- Steers a survey drone of 14 kg in cruise, at about 20 m/s. It swings 25° each way in a recess at the back of the fin.
- Recess: 168 mm high, with a round bottom about the hinge line. Its radius is 5.7 mm at the lower end and 6.2 at the upper.
- The fin's trailing edge lies 51 mm behind the hinge line.
- Two hinge points, 30 and 142 mm above the recess's lower end. Each has a fixed fork 4 mm wide on the hinge line, and a moving leaf 3.2 mm round that reaches 15 mm aft.
- Horn: 1.9 mm plate at 92 mm height, which stands out on the left, with a root that lies from 4 to 24 mm behind the hinge line. A pushrod pulls on it with up to 50 N, 18 mm from the line.
- Weight behind the hinge line invites flutter.
- Drizzle, -20 to 45 °C. 60 a year.

Flutter asks for a light surface, and the horn asks for a firm root: 50 N × 18 mm = 0.9 N m. So the rudder is a hollow PA12 wedge with 0.9 mm walls, solid where something is bonded in and in its last 9 mm, which are too thin to hollow.

The nose is round about the hinge line and leaves 0.6 mm to the recess at every angle. Straight flanks run to a trailing edge 1.2 mm thick. Each end stays 0.8 mm short.

At each hinge point a 9 mm wide block takes the moving leaf in a 3.6 mm bore, 13.7 mm deep from the notch's floor, which ends 16 mm behind the hinge line. The nose is notched 5 mm wide round the fixed fork, and the notch flares by 25° each way so that full travel stays free. The horn's root is bonded in a 2.3 mm slot, in a 6 mm wide block.

Powder has to leave the hollow. Both ends are open, the hollow passes behind the blocks, and eight 4 mm holes in the nose let air blast it clean. The recess hides them.

CAD program (CadQuery, mm):

```python
"""Rudder. X forward, Y up along the hinge line, Z to the right. The origin lies on the hinge line at the horn, 92 above the recess's lower end.
FIN_ROWS and the RUDDER_ places count from the aircraft's datum, where that end lies at 176 and the hinge line at -962."""

import math
import cadquery as cq

GLUE = 0.2  # bond line of the hinges' leaves and the horn
PLAY = 0.3  # round the fixed fork, which is 4 mm round about the hinge line
SEAM_GAP = 0.5  # at either end of the fixed fork, along the hinge line
BRACKET_T = 1.9
SKIN = 0.9
EDGE = 1.2
FIN_ROWS = (  # height, both edges, thickness
    (160, -708, -1013, 25), (348, -820, -1013, 19))
FIN_SEAM = 176
RUDDER_X, RUDDER_LOW, RUDDER_HIGH, RUDDER_HORN, RUDDER_HINGES = -962, FIN_SEAM, 344, 268, (206, 318)
RUDDER_THROW = 25
HINGE_D = 3.2
HINGE_LEAF = 15
KNUCKLE = 4
HINGE_BOSS = 9
END_GAP = 0.8
BLAST_HOLE = 4
HORN_TAB, HORN_SEAT = (-24, -4), -1


def block(x0, x1, y0, y1, z0, z1):
    return cq.Workplane("XY").box(x1 - x0, y1 - y0, z1 - z0, centered=False).translate((x0, y0, z0))


def mix(a, b, t):
    return [p + (q - p) * t for p, q in zip(a, b)]


def behind(z):
    """The fin's section behind the hinge line: place along it, half thickness at it, chord."""
    low, high = FIN_ROWS
    _, le, te, depth = mix(low, high, (z - low[0]) / (high[0] - low[0]))
    u = (le - RUDDER_X) / (le - te)
    full = 10 * depth * (0.2969 * u**0.5 - 0.126 * u - 0.3516 * u**2 + 0.2843 * u**3 - 0.1036 * u**4) + EDGE * u
    return z - RUDDER_HORN, full / 2, RUDDER_X - te


sections = [behind(z) for z in (RUDDER_LOW, RUDDER_HIGH)]
hinges = [z - RUDDER_HORN for z in RUDDER_HINGES]


def section_at(y):
    a, b = sections
    return mix(a, b, (y - a[0]) / (b[0] - a[0]))


def wedge(y, r, chord, skin=0):
    """A control surface's section: a round nose about the hinge line and two straight flanks."""
    lean = math.asin((r - EDGE / 2) / chord)
    nose = r - skin
    end = min(chord, (nose - 0.5) / math.tan(lean)) if skin else chord
    half = (nose - end * math.sin(lean)) / math.cos(lean)
    back, side = -nose * math.sin(lean), nose * math.cos(lean)
    return (
        cq.Workplane("XZ", origin=(0, y, 0))
        .moveTo(back, side)
        .threePointArc((nose, 0), (back, -side))
        .lineTo(-end, -half)
        .lineTo(-end, half)
        .close()
        .val()
    )


first, last = sections[0][0], sections[1][0]
stations, knuckle = sorted([first, 0, *hinges, last]), KNUCKLE / 2 + PLAY
fan = knuckle + 10 * math.tan(math.radians(RUDDER_THROW))


def body(beyond, skin=0):
    wires = [wedge(*section_at(y), skin) for y in (first - beyond, last + beyond)]
    return cq.Workplane(obj=cq.Solid.makeLoft(wires, True))


room = body(0, SKIN).cut(block(HORN_TAB[0] - 2, 10, -3, 3, -12, 12))
for y in hinges:
    room = room.cut(block(-HINGE_LEAF - 3, 10, y - HINGE_BOSS / 2, y + HINGE_BOSS / 2, -12, 12))

blast_holes = [
    (y, 0)
    for a, b in zip(stations, stations[1:])
    if b - a > 20
    for y in ((3 * a + b) / 4, (a + 3 * b) / 4)
]
surface = (
    body(-END_GAP)
    .cut(room)
    .cut(cq.Workplane("YZ").pushPoints(blast_holes).circle(BLAST_HOLE / 2).extrude(10))
)

for y in hinges:
    # the fixed leaf swings in here
    swing = (
        cq.Workplane("XZ", origin=(0, y, 0))
        .polyline([(-knuckle, -knuckle), (0, -knuckle), (10, -fan), (10, fan), (0, knuckle), (-knuckle, knuckle)])
        .close()
        .extrude(KNUCKLE / 2 + SEAM_GAP, both=True)
    )
    leaf = cq.Workplane("YZ", origin=(0, y, 0)).circle(HINGE_D / 2 + GLUE).extrude(-HINGE_LEAF - 1)
    surface = surface.cut(swing).cut(leaf)

result = surface.cut(
    block(HORN_TAB[0] - GLUE, HORN_TAB[1] + GLUE, -BRACKET_T / 2 - GLUE, BRACKET_T / 2 + GLUE, -12, HORN_SEAT)
)
```
